Two of these join a sheet-steel cabinet door to its hinge pins. Take the hinge axis as datum, with the door shut.

- The pin is 5 mm in diameter.
- The inside of the door's folded edge lies 5.15 mm to the side of the axis. It is flat up to 7.5 mm in front of the axis, then bends with a 1.5 mm inside radius into the face, whose inside is 9 mm in front.
- The cabinet's front is 11.5 mm behind the axis.
- Along the pin, 26 mm is free between the fixed hinge eye and the pin's clip. The upper knuckle rests on the fixed eye and carries the door, about 4 kg.
- A 20 N push on the fully opened door loads each knuckle with about 430 N, across the pin and away from the door's edge.
- The door is painted with its knuckles on, about 0.08 mm thick.
- We need 2,000 a year.

The load tries to pull the eye away from the door's edge, so the eye and its fixing should be one strip. I laser cut 2.5 mm DC01, curl it round three quarters of a circle and weld its straight tail to the edge. DC01 welds readily to a sheet-steel door.

The bore is 5.3 mm. Paint takes 0.16 mm of the diameter, and the 5 mm pin still turns freely. The curl's end stops short of the tail, but the gap is only 2.65 mm, so the pin can't slip out.

The tail lies flat on the door's edge and ends 7.5 mm in front of the axis, where the door's bend begins.

At 25 mm long, the knuckle fits the 26 mm on the pin. The curl is bent most where the load's line passes 3.9 mm from the middle of its wall: 430 x 3.9 / (25 x 2.5² / 6) = 64 MPa. DC01 yields at 140 MPa or more.

The model, in CadQuery:

```python
"""Knuckle."""

import math

import cadquery as cq

DEPTH = 200
SHEET = 1.5  # also the inside radius of its bends
PIN_D = 5
PIN_PLAY = 0.3
KNUCKLE_L = 25
KNUCKLE_T = 2.5
HINGE_Z = 189.5

eye = (PIN_D + PIN_PLAY) / 2
outer = eye + KNUCKLE_T
top = DEPTH - 2 * SHEET - HINGE_Z
diagonal = math.sqrt(0.5)

# three quarters of a ring, with a straight leg up from its open end
knuckle = (
    cq.Workplane("XZ")
    .moveTo(0, eye)
    .threePointArc((-eye * diagonal, -eye * diagonal), (eye, 0))
    .lineTo(eye, top)
    .lineTo(outer, top)
    .lineTo(outer, 0)
    .threePointArc((-outer * diagonal, -outer * diagonal), (0, outer))
    .close()
    .extrude(KNUCKLE_L / 2, both=True)
)

result = knuckle
```
